- On a breaker truck, this lever meets the breaker's blocking part: a closed breaker stops its swing, and once swung it stops the breaker from closing.
- Datum: the pivot's axis, seen from the front.
- It sits on a steel hub, 30 mm outside, with a 5 mm long seat, and turns with it.
- At rest its tip is centred 67 mm right and 21 mm up. It swings 35 degrees clockwise.
- A drive nut lies in the same plane, above the pivot: 46 mm to each side, underside 21 mm up, corners rounded 4 mm. The lever must clear it throughout.
- Torque: 1.8 N m, from 80 N on a locking plate 22 mm from the shaft.
- 1,000 a year, for indoor switchgear.

The nut decides the outline. A straight arm 20 mm wide, from the pivot to the tip, would run more than 2 mm into the nut's lower corner. So the arm first goes out almost level, to 48 mm right and 4 mm up, and passes about 7 mm under the nut. It turns upward only beyond the nut's side. Swinging clockwise then takes it further away.

The boss is 40 mm across, which leaves 1 mm under the nut and a wall of 4.9 mm round the 30.2 mm hole.

The load is small: 1.8 N m at a tip 70 mm out is about 26 N. Flat 5 mm S235 carries that easily, matches the hub's seat and welds to it. A laser cuts the whole outline and the hole in one go, so the bent path costs nothing extra.

The part in FreeCAD (millimetres):

```python
"""Truck lever. A closed breaker bars its swing; swung, it bars the breaker from closing."""

import FreeCAD as App
import Part
from FreeCAD import Vector

PLATE = 5
CLOSE_PLAY = 0.2
HUB_D = 30
TRUCK_LEVER_PATH, TRUCK_LEVER_W, TRUCK_LEVER_BOSS = [(0, 0), (48, 4), (67, 16), (67, 21)], 20, 40


def slot(start, end, width):
    along = (end - start).normalize() * (width / 2)
    side = Vector(-along.y, along.x, 0)
    outline = Part.Wire([
        Part.LineSegment(start - side, end - side).toShape(),
        Part.Arc(end - side, end + along, end + side).toShape(),
        Part.LineSegment(end + side, start + side).toShape(),
        Part.Arc(start + side, start - along, start - side).toShape(),
    ])
    return Part.Face(outline).extrude(Vector(0, 0, PLATE))


boss = Part.makeCylinder(TRUCK_LEVER_BOSS / 2, PLATE)
arms = [
    slot(Vector(*start), Vector(*end), TRUCK_LEVER_W)
    for start, end in zip(TRUCK_LEVER_PATH, TRUCK_LEVER_PATH[1:])
]
lever = boss.multiFuse(arms).removeSplitter()
lever = lever.cut(Part.makeCylinder((HUB_D + CLOSE_PLAY) / 2, PLATE))

result = lever.removeSplitter()
Part.show(result)
```
